The rear cover of a tilting stage lamp holds its sockets and controls; 3,000 a year.

Datum: the plate that it closes, 174 mm across; z to the rear, y up. The pivot axis runs across at z −37, y 0.
- Four M4 screws come through the plate at 81.5 mm radius, 55 degrees above and below the horizontal on both sides.
- Inside, boards fill x ±58, y 5 to 47, z up to 64.
- Four panel sockets: 24 mm holes, two M3 screws each on a 19 × 24 diagonal. Plugs are 25 mm across and stand 50 mm out.
- A safety eye, M8, stands 36 mm above its seat and bears 320 N.
- Plugs and eye must stay within 155 mm of the pivot axis.
- A control board, 72 × 26 mm, with a display, four buttons and M3 fixings 62 × 17 apart; a 12 mm fuse holder; an M4 earth screw.
- Cooling air enters here. No opening may pass a 12 mm finger.

The 155 mm limit shapes this part. It is 97 mm deep, so its end panel lies 134 mm behind the pivot, and a plug pointing backwards would reach 184. The sockets therefore sit in a bay in the belly and point down. The eye, on the bare panel, would reach about 171 mm. A dish 16 mm deep brings it to 155, and ribs 11 mm deep lead its pull to the walls.

The body tapers from the 174 mm rim to a panel 114 mm wide. That gives draft and keeps its corners inside the same sweep.

With this many bosses, ribs and openings it is a die casting in A380. Walls are 2.6 mm. The end panel and the bay's ceiling are 4.5, for the threads, and the dish's floor is 5, for the eye. All openings draw along the beam except the socket holes, which need one slide. Air slots in the panel and in the bay's front wall are at most 6 mm wide, so no finger enters. Screw, board and earth bosses are drilled blind and tapped after casting.

The part in build123d (millimetres):

```python
"""Rear housing."""

from functools import cache
from math import cos, radians, sin, tan
from build123d import *

def polar(r, *angles):
    return [(r * cos(radians(a)), r * sin(radians(a))) for a in angles]


def corners(x, y, about=(0, 0)):
    return [(about[0] + i * x, about[1] + j * y) for i, j in ((1, 1), (-1, 1), (-1, -1), (1, -1))]


CLEAR = {3: 3.4, 4: 4.5, 5: 5.5, 8: 8.5}  # clearance holes
PITCH = {3: 0.5, 4: 0.7, 8: 1.25}
HOUSING_SCREWS = polar(81.5, 55, 125, 235, 305)
REAR_R, REAR_L, REAR_WALL, REAR_END, REAR_EDGE = 87, 97, 2.6, 4.5, 6
REAR_ROWS = [(0, REAR_R, REAR_R, -REAR_R, 2, 0), (18, 85, 85, -83.5, 2.05, 0.3), (44, 77, 81, -71, 2.3, 1.4), (70, 67, 76, -56, 2.9, 2.4), (REAR_L, 57, 70, -39, 4, 3)]
STEP_Y, STEP_H = 12, 14
BAY_W, BAY_Y, BAY_Z, BAY_FRONT, BAY_DRAFT, BAY_FLARE = 76, -35, 14, 3.5, 2, 5
BAY = Pos(0, BAY_Y, BAY_Z) * Rot(X=90 - BAY_DRAFT)  # its ceiling: y to the rear, z outward
SOCKET_HOLE, SOCKET_SCREWS = 24, [(-9.5, 12), (9.5, -12)]  # D-size panel cut-out
MAINS_IN, MAINS_OUT, DMX_IN, DMX_OUT = SOCKETS = [(x, y) for y in (26, 60) for x in (19, -19)]
EYE_AT, DISH_DEEP, DISH_R, DISH_MOUTH, DISH_FLOOR, DISH_WALL, DISH_RIB = (0, 15), 16, 13, 20.5, 5, 3.8, (3, 11)  # sunk, the eye stays within 155 mm of the pivot axis
FUSE_AT, FUSE_HOLE, FUSE_FLAT = (40, -14), 12.5, 5.6  # the flat keeps the holder from turning
BOND_AT, BOND_H = (44, 4), 8  # boss for the housing's own earth screw
INLET_W, INLET_L, INLET_PITCH = 6, 17.5, 9
INLETS = [(k * INLET_PITCH, y) for y, ks in ((25.5, (-5, -4, -3, 3, 4, 5)), (4.5, (-5, -4, -3, 3)), (-16.5, (-5, -4, -3, -2, -1, 1, 2, 3))) for k in ks]
BAY_INLETS, BAY_INLET_L, BAY_INLET_Y = 8, 28, -56  # in the bay's front wall
CONTROL_AT = (0, 50)
CONTROL_HOLES = (31, 8.5)
CONTROL_GAP = 7
BUTTONS, BUTTON_HOLE = [(x, -8) for x in (-18, -6, 6, 18)], 4.8  # on the control board
DISPLAY_AT = (0, 4.5)
DISPLAY_WINDOW = (26, 8)
PANE, PANE_T, PANE_CORNER = (34, 14), 1, 2


def turned(*points):
    """A solid of revolution about z from (r, z) corners."""
    with BuildPart() as part:
        with BuildSketch(Plane.XZ):
            with BuildLine():
                Polyline(*points, close=True)
            make_face()
        revolve(axis=Axis.Z)
    return part.part


def drafted(r, height, angle):
    """A pin that stands on z = 0 and narrows upward."""
    return turned((0, 0), (r, 0), (r - height * tan(radians(angle)), height), (0, height))


def tapped(d, thread, depth):
    """A blind tapped hole that goes up from z = 0, with the drill's point."""
    r = (d - PITCH[d]) / 2
    return turned((0, 0), (d / 2, 0), (d / 2, thread), (r, thread), (r, depth), (0, depth + 0.6 * r))


def rear_loft(wall, length, edge):
    """The rear housing's shape, a wall's thickness in from its skin."""
    with BuildPart() as body:
        for z, half, top, bottom, n, step in REAR_ROWS:
            steep = min(z / 30, 1)  # sides and belly slope in behind the rim
            half, top, bottom = half - wall * (1 + 0.08 * steep), top - wall, bottom + wall * (1 + 0.2 * steep)
            outline = []
            for c, s in polar(1, *range(90, 450, 9)):
                k = (abs(c) ** n + abs(s) ** n) ** (1 / n)
                y = (top + bottom + (top - bottom) * s / k) / 2
                above = min(max((y - STEP_Y) / STEP_H + 0.5, 0), 1)
                outline.append(((half - step * sin(radians(90 * above)) ** 2) * c / k, y))
            with BuildSketch(Plane.XY.offset(z)):
                with BuildLine():
                    add(Edge.make_spline(outline, periodic=True, parameters=list(range(len(outline) + 1))))
                make_face()
        loft()
        if length < REAR_L:
            split(bisect_by=Plane.XY.offset(length), keep=Keep.BOTTOM)
        fillet(body.edges().group_by(Axis.Z)[-1], edge)
    return body.part


def bay(side=0, ceiling=0, ahead=0):
    """The socket bay, open below and behind, grown by its walls."""
    high = REAR_R + BAY_Y + ceiling + 10
    with BuildPart() as pocket:
        with BuildSketch(Plane.XY.offset(BAY_Z - ahead)) as section:
            with Locations((0, BAY_Y + ceiling)):
                Trapezoid(BAY_W + 2 * (side + high * tan(radians(BAY_FLARE))), high, 90 - BAY_FLARE, align=(Align.CENTER, Align.MAX))
            fillet(section.vertices(), 3 + side)
        extrude(amount=REAR_L, taper=-BAY_DRAFT)
        fillet(pocket.edges().group_by(Axis.Z)[0], 1.5 + side)
    return pocket.part


def dish(wall=0, floor=0):
    """The safety eye's dish, grown by its walls."""
    seat, slope = REAR_L - DISH_DEEP - floor, (DISH_MOUTH - DISH_R) / DISH_DEEP
    cone = turned((0, seat), (DISH_R + wall - floor * slope / 2, seat), (DISH_MOUTH + wall + slope, REAR_L + 1), (0, REAR_L + 1))
    return Pos(*EYE_AT) * cone.fillet(1.5, cone.edges().group_by(Axis.Z)[0].filter_by(GeomType.CIRCLE))


@cache
def rear_forms():
    """The outer body, the room inside it with the openings of panel and bay, and the sockets' holes."""
    floor = REAR_L - REAR_END
    with BuildPart() as outer:
        add(rear_loft(0, REAR_L, REAR_EDGE))
        add([bay(), dish()], mode=Mode.SUBTRACT)
        with BuildSketch(Plane.XY.offset(REAR_L - PANE_T)):
            with Locations(Vector(CONTROL_AT) + DISPLAY_AT):
                RectangleRounded(PANE[0] + 0.5, PANE[1] + 0.5, PANE_CORNER)
        extrude(amount=2 * PANE_T, taper=-5, mode=Mode.SUBTRACT)
    with BuildPart() as room:
        add(rear_loft(REAR_WALL, floor, 3))
        add(bay(REAR_WALL, REAR_END, BAY_FRONT), mode=Mode.SUBTRACT)
        add(dish(DISH_WALL, DISH_FLOOR), mode=Mode.SUBTRACT)
        with Locations(*HOUSING_SCREWS):
            add(Pos(Z=-1) * drafted(4.2, REAR_L, -1.75), mode=Mode.SUBTRACT)
        for places, r, high in ((corners(*CONTROL_HOLES, CONTROL_AT), 3.7, CONTROL_GAP), ([BOND_AT], 4.6, BOND_H)):
            with Locations(*[Pos(x, y, floor) * Rot(X=180) for x, y in places]):
                add(drafted(r, high, 4), mode=Mode.SUBTRACT)
        with BuildSketch(Plane.XY.offset(floor - DISH_RIB[1])):  # ribs lead the safety eye's load to the walls
            with Locations(EYE_AT):
                Rectangle(2 * REAR_R, DISH_RIB[0] - 1)
                Rectangle(DISH_RIB[0] - 1, REAR_R, align=(Align.CENTER, Align.MAX))
        extrude(amount=DISH_RIB[1] + 1, taper=-2.5, mode=Mode.SUBTRACT)
        with BuildSketch(Plane.XY.offset(floor)):
            with Locations(*INLETS):
                RectangleRounded(INLET_W, INLET_L, 2)
            with Locations(FUSE_AT):
                Circle(FUSE_HOLE / 2 + 0.4)
                with Locations((FUSE_FLAT + 0.4, 0)):
                    Rectangle(2, FUSE_HOLE, align=(Align.MIN, Align.CENTER), mode=Mode.SUBTRACT)
            with Locations(CONTROL_AT):
                with Locations(*BUTTONS):
                    Circle(BUTTON_HOLE / 2 + 0.4)
        extrude(amount=REAR_END, taper=5)
        with BuildSketch(Plane.XY.offset(floor)):
            with Locations(Vector(CONTROL_AT) + DISPLAY_AT):
                RectangleRounded(*DISPLAY_WINDOW, 1.5)
        extrude(amount=REAR_END - PANE_T, taper=5)
        with BuildSketch(Plane((0, BAY_INLET_Y, BAY_Z - BAY_FRONT))):
            with GridLocations(INLET_PITCH, 0, BAY_INLETS, 1):
                RectangleRounded(INLET_W, BAY_INLET_L, 2)
        extrude(amount=BAY_FRONT, taper=5)
        add(Pos(*EYE_AT, REAR_L - DISH_DEEP - DISH_FLOOR) * drafted(CLEAR[8] / 2 + 0.4, DISH_FLOOR, 4.5))
    sockets = [BAY * Pos(*p, -REAR_END - 1) * drafted(SOCKET_HOLE / 2 - 0.1, REAR_END + 2, -5) for p in SOCKETS]
    return outer.part, room.part, {-1: Part() + sockets}


SOCKET_TAPS = [(x + u, y + v) for x, y in SOCKETS for u, v in SOCKET_SCREWS]
REAR_TAPS = [(HOUSING_SCREWS, 0, 4, 11, 14),  # blind holes: places, z, thread, its length, depth drilled
             (corners(*CONTROL_HOLES, CONTROL_AT), REAR_L - REAR_END - CONTROL_GAP, 3, 5.5, 7.5), ([BOND_AT], REAR_L - REAR_END - BOND_H, 4, 8, 10)]

outer, room, sockets = rear_forms()
with BuildPart() as housing:
    add(outer)
    add(room, mode=Mode.SUBTRACT)
    add(sockets[-1], mode=Mode.SUBTRACT)
    for places, z, *tap in REAR_TAPS:
        with Locations(*[(x, y, z) for x, y in places]):
            add(tapped(*tap), mode=Mode.SUBTRACT)
    with Locations(*[BAY * Pos(*p) for p in SOCKET_TAPS]):
        Cylinder(3 / 2, 2 * REAR_END + 1, mode=Mode.SUBTRACT)  # M3

result = housing.part
```
